- Covers the steel base plate of a wheeled medical cart, hides the castor nuts and sheds mop water. 100 a year.
- Datum: cart's middle (x), arm axis (y), floor (z), in mm.
- Plate: z 135 to 144.5. Corners, mirrored in x: (194, −162), (266, −244), (354, −174), (267, −73), (267, 257), (334, 363), (256, 429), (179, 327). Outer corners have 40 mm radii, inner ones 58 to 78.
- Castor stems reach z 165. Swivelling forks reach up to z 129.
- Four 12 mm spacers with M5 screws stand to z 184.5 at (±205, −60) and (±205, 190).
- A frame, 350 wide from y −137 to 269, passes down to the plate.
- A skirt, 470 wide, stands above from z 187.8.
- Knocks from shoes, and disinfectant.

The cover has to follow a plate with four lobes, and only 100 are needed a year. A single-sided forming tool suits that, so it is thermoformed in ABS with a 3 mm wall.

The outline runs 8 mm outside the plate. With 4° draft and the wall, about 4 mm of play remains at the plate's top edge. The lower rim is at 130 mm: 5 mm below the plate's underside, so the steel edge is hidden, and 1 mm above the castor forks.

The top lies on the spacers and ends at 187.5 mm, just under the skirt. Its edge is rounded by 14 mm for wiping. A 360 x 409 mm window lets the frame through with 5 mm free at each side and 1.5 mm at front and back, so the frame bears on steel and never on plastic. Four 5.5 mm holes take the screws.

CAD program (CadQuery, mm):

```python
"""Plinth."""

import math
import cadquery as cq

COVER = 3  # wall of the formed covers
FRONT = -145
PANEL = 3.04
CASTOR_HEIGHT = 135
BASE_PLATE, BASE_SPACER = 9.53, 40
PLATE_TOP = CASTOR_HEIGHT + BASE_PLATE
PLINTH_LOW, PLINTH_TOP = 130, PLATE_TOP + BASE_SPACER + COVER
PLINTH_SCREWS = [(x, y) for x in (-205, 205) for y in (-60, 190)]
POST = 38.1
STRAP = 4.76
POST_Y = (FRONT + PANEL + STRAP + POST / 2, 250)
M5_CLEARANCE = 5.5


def tan(angle):
    return math.tan(math.radians(angle))


def inset(corners, by):
    """An anticlockwise polygon with its edges moved inward; its radii follow."""
    p = [cq.Vector(x, y) for x, y, _ in corners]
    normals = [cq.Vector(0, 0, 1).cross(b - a).normalized() for a, b in zip(p, p[1:] + p[:1])]
    moved = []
    for k, (x, y, r) in enumerate(corners):
        m, n = normals[k - 1], normals[k]
        step = (m + n) * (by / (1 + m.dot(n)))
        turn = math.copysign(1, m.cross(n).z)  # 1 at an outside corner, -1 at an inside one
        moved.append((x + step.x, y + step.y, r - turn * by))
    return moved


def tub(corners, height, draft, edge, wall=0, below=0):
    """Body of a thermoformed cover, open at z = 0: drafted walls, round corners, a rounded top edge. With wall: the room inside."""
    low, high = (
        [cq.Vector(x, y, z) for x, y, _ in inset(corners, wall + z * tan(draft))]
        for z in (-below, height - wall)
    )
    walls = [[low[k - 1], low[k], high[k], high[k - 1]] for k in range(len(low))]
    faces = [cq.Face.makeFromWires(cq.Wire.makePolygon(f, close=True)) for f in (low, high, *walls)]
    body = cq.Workplane(obj=cq.Solid.makeSolid(cq.Shell.makeShell(faces)))
    for k, (_, _, r) in enumerate(inset(corners, wall)):
        middle = (low[k] + high[k]) * 0.5
        body = body.edges(cq.selectors.NearestToPointSelector(middle.toTuple())).fillet(r)
    return body.faces(">Z").edges().fillet(edge - wall)


def both_sides(half):
    """An anticlockwise outline from its right half."""
    return half + [(-c[0], *c[1:]) for c in half[::-1]]


PLINTH = both_sides([(190, -170, 50), (265, -255, 48), (365, -175, 48), (275, -70, 70), (275, 255, 70), (345, 365, 48), (255, 440, 48), (175, 335, 50)])
FRAME_Y = (POST_Y[0] - POST / 2, POST_Y[1] + POST / 2)


def plinth_body(wall=0, below=0):
    return tub(PLINTH, PLINTH_TOP - PLINTH_LOW, 4, 14, wall, below).translate((0, 0, PLINTH_LOW))


plinth_window = (
    cq.Workplane("XY", origin=(0, (FRAME_Y[0] + FRAME_Y[1]) / 2, PLINTH_TOP))
    .rect(360, FRAME_Y[1] - FRAME_Y[0] + 2 * 1.5)
    .extrude(-COVER)
    .edges("|Z")
    .fillet(7)
)

plinth_holes = (
    cq.Workplane("XY", origin=(0, 0, PLINTH_TOP + 0.2))
    .pushPoints(PLINTH_SCREWS)
    .circle(M5_CLEARANCE / 2)
    .extrude(-(COVER + 0.4))
)

cover = plinth_body().cut(plinth_body(COVER, 1)).cut(plinth_window).cut(plinth_holes)

result = cover
```
